The treating head of a crop robot carries a camera that looks straight down at the plant. It needs a holder that also shades the lens from lamps and low sun.

Heights are from the camera's two M4 threads, which sit side by side in its back, 20 mm apart, 10 to each side of the head's middle line.

- The camera is 44 wide and 44 deep, and reaches from 25 above to 85 below, lens included. It weighs 260 g.
- The head has two side plates, 102.7 over their outer faces. Each has M4 threads 18.5 behind its front edge, at 60 below and 80 above.
- The camera's back lies 66.5 ahead of the plates' front edges and faces away from the head.

The head starts and stops at up to 20 m/s², and at 90 against its end buffers, so every gram counts. Damp air, splashes of mud. 30 a year.

One folded sheet can hold the camera and shade it. I bend 1.52 mm aluminium 5052 into a U that slips over the two side plates, 102.7 mm wide inside. The camera is screwed to the inside of the front wall and looks down between the sides.

The lower edge is 90 mm below the camera's screws, 5 mm past the lens, so light from the side does not reach the glass. The top is 120 mm above them, which covers the upper screws. Top and bottom stay open for the lead and the view.

The sides overlap the plates by about 31 mm, enough for two M4 screws each. Even at 90 m/s² the camera pulls with only 23 N, which the folded sheet carries easily. Bare aluminium is light and does not rust, so it gets no coating.

The model, in CadQuery:

```python
"""Camera hood.

z is the height above the floor: the camera's threads lie at z = 1050.
y points ahead, away from the head: the side plates' front edges lie at y = 73.5.
"""

import math
import cadquery as cq

THIN = 1.52
HEAVY = 6.35
CLEAR = {3: 3.4, 4: 4.5, 5: 5.5, 6: 6.6, 8: 9, 10: 11, 12: 13.5, 14: 15.5}


def bend_radius(t):
    return math.ceil(1.25 * t)


CAMERA_HOLES = [(-10, 0), (10, 0)]
HEAD_HALF = 45
CHEEK_DEPTH = 80
HOOD_Z, HOOD_DEPTH = (960, 1170), 140
HOOD_SCREWS = [(CHEEK_DEPTH - 25, z) for z in (990, 1130)]
HEAD_CAMERA = (0, HOOD_DEPTH, HOOD_Z[0] + 90)

x = HEAD_HALF + HEAVY
back = CHEEK_DEPTH - 38
height = HOOD_Z[1] - HOOD_Z[0]
base = cq.Workplane("XY", origin=(0, back, HOOD_Z[0]))

inside = (
    base.box(2 * x, HOOD_DEPTH - back, height, centered=(True, False, False))
    .edges("|Z and >Y")
    .fillet(bend_radius(THIN))
)
hood = (
    base.box(2 * (x + THIN), HOOD_DEPTH + THIN - back, height, centered=(True, False, False))
    .edges("|Z and >Y")
    .fillet(bend_radius(THIN) + THIN)
    .cut(inside)
)

screw_holes = (
    cq.Workplane("YZ")
    .pushPoints(HOOD_SCREWS)
    .circle(CLEAR[4] / 2)
    .extrude(x + 2 * THIN, both=True)
)
camera_holes = (
    cq.Workplane("XZ", origin=HEAD_CAMERA)
    .pushPoints(CAMERA_HOLES)
    .circle(CLEAR[4] / 2)
    .extrude(2 * THIN, both=True)
)

result = hood.cut(screw_holes).cut(camera_holes)
```
